- Needed: 200,000 a year, two in each walking toy.
- Job: turn two carriers round circles of 1.75 mm radius, half a turn apart, one on each side of the gear.
- Shaft: fixed 2 mm steel pin.
- Drive: a 10-tooth pinion, module 0.5, profile shift +0.3, 10 mm away; the reduction is 3:1. Both gears mesh with this one pinion, and their own pins are 16.2 mm apart.
- Carriers: glass-filled nylon plates 2.5 mm thick, lying from 1.55 to 4.05 mm either side of the gear's middle plane. Their eyes can be bored to suit.
- Fixed faces stand 4.1 mm either side of the middle plane.
- Load: up to 0.07 N·m and 40 N on a carrier, at 110 rpm, greased.

Gear and both eccentrics are one acetal moulding, so the half-turn between the carriers is set in the mould and cannot slip.

The 3:1 ratio asks for 30 teeth. A profile shift of -0.3 matches the pinion and keeps the 10 mm centres. The tips reach 7.8 mm radius, which leaves 0.6 mm between the two gears.

Each eccentric is 7.2 mm across. It must surround the 2.1 mm bore while standing 1.75 mm off centre: 1.75 + 1.05 + 0.8 mm of wall gives its 3.6 mm radius. Its end chamfer leaves 2.2 mm of a carrier's thickness to bear, so the pressure is 40 / (7.2 × 2.2) = 2.5 MPa, low for greased acetal.

The toothed part is 3 mm wide, and the eccentrics end at 4.05 mm, just inside the fixed faces. A 2.4 mm hole cores the thick side of each, which would otherwise be 4.3 mm thick. It leaves about 1 mm toward the bore and the rim, but up to 3 mm on either side of the hole, as much as the toothed part. So an eccentric sinks less than a solid one would, but can still sink slightly there. The ends are chamfered to find the carriers' eyes.

The model, in build123d:

```python
"""Crank gear."""

import math
from build123d import *

DRAFT = 1.0
GEAR_BORE = 2.1
LEAD_IN = 0.3
THROW = 1.75
MODULE, SHIFT, BACKLASH = 0.5, 0.3, 0.1
GATE_WELL = 0.4
CRANK_GATE = (1.3, 2.1)
WHEEL = 30
ECCENTRIC_D = 7.2
CARRIER, CRANK_FACE, SIDE_PLAY = 2.5, 3, 0.05


def polar(r, angle, about=(0, 0)):
    return about[0] + r * math.cos(math.radians(angle)), about[1] + r * math.sin(math.radians(angle))


def plane(along, level):
    return {"x": Plane.YZ.offset(level), "y": Plane.XZ.offset(-level), "z": Plane.XY.offset(level)}[along]


def cone(at, d, start, end, along="z", draft=DRAFT, tip=None):
    """A round pin of diameter d at start, narrowing by the draft or to the diameter tip."""
    a, b = (plane(along, level).from_local_coords(at) for level in (start, end))
    tip = d - 2 * abs(end - start) * math.tan(math.radians(draft)) if tip is None else tip
    axis = Plane(origin=a, x_dir=plane(along, 0).x_dir, z_dir=b - a)
    return Solid.make_cylinder(d / 2, abs(end - start), axis) if tip == d else Solid.make_cone(d / 2, tip / 2, abs(end - start), axis)


def cut(*tools):
    add(list(tools), mode=Mode.SUBTRACT)


def spigot(at, d, start, end, along="z"):
    """A round pin with a chamfered end."""
    neck = end - math.copysign(LEAD_IN, end - start)
    return cone(at, d, start, neck, along, 0).fuse(cone(at, d, neck, end, along, tip=d - 2 * LEAD_IN))


def teeth(count, shift, addendum=0.92):
    """The outline of an involute spur gear of 20 degrees."""
    pitch, pressure = MODULE * count / 2, math.radians(20)
    base, root, tip = pitch * math.cos(pressure), pitch + MODULE * (shift - 1.25), pitch + MODULE * (shift + addendum)
    thick = MODULE * (math.pi / 2 + 2 * shift * math.tan(pressure)) - BACKLASH / 2
    involute = lambda r: math.tan(a := math.acos(min(base / r, 1))) - a
    half = lambda r: math.degrees(thick / (2 * pitch) + involute(pitch) - involute(r))
    foot, edges = max(base, root), []
    for k in range(count):
        at = lambda r, side, tooth=k: polar(r, tooth * 360 / count + side * half(r))
        for side in (-1, 1):
            edges.append(Edge.make_three_point_arc(at(foot, side), at((foot + tip) / 2, side), at(tip, side)))
            if foot > root:
                edges.append(Edge.make_line(at(root, side), at(foot, side)))
        edges += [Edge.make_line(at(tip, -1), at(tip, 1)), Edge.make_line(at(root, 1), at(root, -1, k + 1))]
    return Face(Wire(edges))


def gate_well(at, face):
    return cone(at, 1.8, face, face - GATE_WELL, tip=1.6)


CRANK_END = CRANK_FACE / 2 + SIDE_PLAY + CARRIER

with BuildPart() as crank:
    extrude(teeth(WHEEL, -SHIFT), CRANK_FACE / 2, dir=(0, 0, 1), both=True)
    add([spigot((s * THROW, 0), ECCENTRIC_D, 0, s * CRANK_END) for s in (-1, 1)])
    Hole(GEAR_BORE / 2)
    cut(*(cone((s * 3.2, 0), 2.4, s * CRANK_END, -s * 0.3) for s in (-1, 1)), gate_well(CRANK_GATE, CRANK_END))

result = crank.part
```
